- Seals an air manifold against a cylinder plate, both 140 × 84 mm. Neighbouring passages carry 3.5 bar, 1.2 bar or none, and mustn't leak into each other.
- Datum: (x,z) from the middle of the lower edge, mm.
- Plate, 7 mm bores, ringed down to 5.5: twelve at 9 pitch, x −49.5 to 49.5, z 72; x 41, 23, 5, −13, −31, z 51; (14,35).
- Plate, 3.2 mm ports: x 50, 32, 14, −4, −22, z 21; (−45,14).
- Manifold: 5 mm feeds at (60,42) and (60,69); open grooves 3.2 wide, to be closed: (−49.5,79.5)–(60,79.5)–(60,58.5)–(−31,58.5); (−22,28.5)–(60,28.5)–(60,42); (14,51)–(14,35); (−13,21)–(−13,14)–(−45,14).
- M3 screws: x ±66, z 6, 54, 78; x 0, ±36, z 65.2; (23,40), (−13,40), (23,12), (−29,7).
- Camera's view: 22 mm at (−45,30).
- Greased air, 15 to 30 °C. 1,000 yearly.

Thirteen small screws must seal some thirty openings and grooves at once. A flat sheet would spread their force over all 118 cm² of the plate. I therefore raise lands only where air has to be held, on a thinner web.

- **Heights:** the web is 0.8 mm thick and the lands 1 mm. The screws draw the manifold down until it sits on the web, so the lands are squeezed by 20% without a set torque.
- **Lands:** they reach 1.3 mm beyond each groove and bore. Those of the twelve bores at 9 mm pitch run together into one strip.
- **Grooves:** the rubber runs on under them and forms their fourth wall.
- **Holes:** 5.5 mm at the bores and 3.2 mm at the ports let air through; 3.4 mm clears the screws, and 22 mm the camera's view.

NBR withstands the cylinders' grease. The part is pressed in a shut mould. All lands are on one side, so the mould parts along the flat one.

The model, in build123d:

```python
"""Manifold gasket. Raised lands round galleries, cylinders and ports are squeezed until the manifold sits on the web between them.

x and y are the brief's x and z, but y counts from 56 mm below the lower edge; z points to the manifold.
"""

from build123d import *

CLEAR = {2.5: 2.9, 3: 3.4, 4: 4.5}
RUBBER = 1
SQUEEZE = 0.2
BEAD = 1.3
PLATE_HALF = 70
PLATE_FOOT = 56
PLATE_TOP = 140
PITCH, DOSE_Z, SEAL_Z, BLISTER_Z, BLADDER_PORT_Z = 9, 128, 107, 86, 77
DOSERS = [(PITCH * (5.5 - k), DOSE_Z) for k in range(12)]
SEALS = [(41 - 2 * PITCH * k, SEAL_Z) for k in range(5)]
MAGNET = (14, 91)
PISTONS = [*DOSERS, *SEALS, MAGNET]
ARRAY, ARRAY_PORT = (-45, BLISTER_Z), (-45, 70)
BLISTERS = [(50, 16, 30), *((32 - 2 * PITCH * k, 12, 22) for k in range(4))]  # only the first number of each counts here: the x of a port
AIR_PORTS = [*((x, BLADDER_PORT_Z) for x, _, _ in BLISTERS), ARRAY_PORT]
BORE = 7
AIR_D = 3.2
KEEPER = (BORE + 0.08, 5.5, 1.5)
SIGHT_D = 22
PORT_STEP = 7.5
GALLERY = (3.175, 2)
TRUNK_X = 60
BLADDER_FEED = (TRUNK_X, 98)
PISTON_FEED = (TRUNK_X, 125)
ARRAY_VALVE, MAGNET_VALVE = (-13, BLADDER_PORT_Z), (MAGNET[0], SEAL_Z)
GALLERIES = [*([(x, z + PORT_STEP), (TRUNK_X, z + PORT_STEP)] for x, z in (DOSERS[-1], SEALS[-1], AIR_PORTS[-2])),
             [(TRUNK_X, SEAL_Z + PORT_STEP), (TRUNK_X, DOSE_Z + PORT_STEP)], [(TRUNK_X, BLADDER_PORT_Z + PORT_STEP), BLADDER_FEED],
             [MAGNET_VALVE, MAGNET], [ARRAY_VALVE, (ARRAY_VALVE[0], ARRAY_PORT[1])], [(ARRAY_VALVE[0], ARRAY_PORT[1]), ARRAY_PORT]]
MANIFOLD_SCREWS = [*((x, z) for x in (-66, 66) for z in (62, 110, 134)), *((x, 121.2) for x in (-36, 0, 36)), (23, 96), (-13, 96), (23, 68), (-29, 63)]
CUT = Mode.SUBTRACT


def both(half):
    """A half outline followed by its mirror image."""
    return [*half, *((-x, y) for x, y in reversed(half) if x)]


def rods(points, d, z0, z1, plane=Plane.XY):
    """Cylinders from z0 to z1 over a plane: holes when cut, bosses when added."""
    return [plane * Pos(x, y, min(z0, z1)) * Solid.make_cylinder(d / 2, abs(z1 - z0)) for x, y in points]


def outline(points, r=0):
    """A face through the corners, which are rounded to r."""
    face = Face(Wire.make_polygon(points))
    face = face if face.normal_at().Z > 0 else Face(Wire.make_polygon(points[::-1]))
    return face.fillet_2d(r, face.vertices()) if r else face


def plate_plan(top):
    return outline(both([(PLATE_HALF, PLATE_FOOT), (PLATE_HALF, top)]))


def gallery_plan(grow=0):
    with BuildSketch(mode=Mode.PRIVATE) as plan:
        for a, b in GALLERIES:
            SlotCenterPoint((Vector(a) + Vector(b)) / 2, b, GALLERY[0] + 2 * grow)
    return plan.sketch


with BuildPart() as gasket:
    extrude(plate_plan(PLATE_TOP), RUBBER - SQUEEZE)
    extrude(gallery_plan(BEAD), RUBBER)
    for d, points in ((BORE, PISTONS), (AIR_D + 1, AIR_PORTS), (6, [BLADDER_FEED, PISTON_FEED])):
        add(rods(points, d + 2 * BEAD, 0, RUBBER))
    for d, points in ((KEEPER[1], PISTONS), (AIR_D, AIR_PORTS), (CLEAR[3], MANIFOLD_SCREWS), (SIGHT_D, [ARRAY])):
        add(rods(points, d, 0, RUBBER), mode=CUT)

result = gasket.part
```
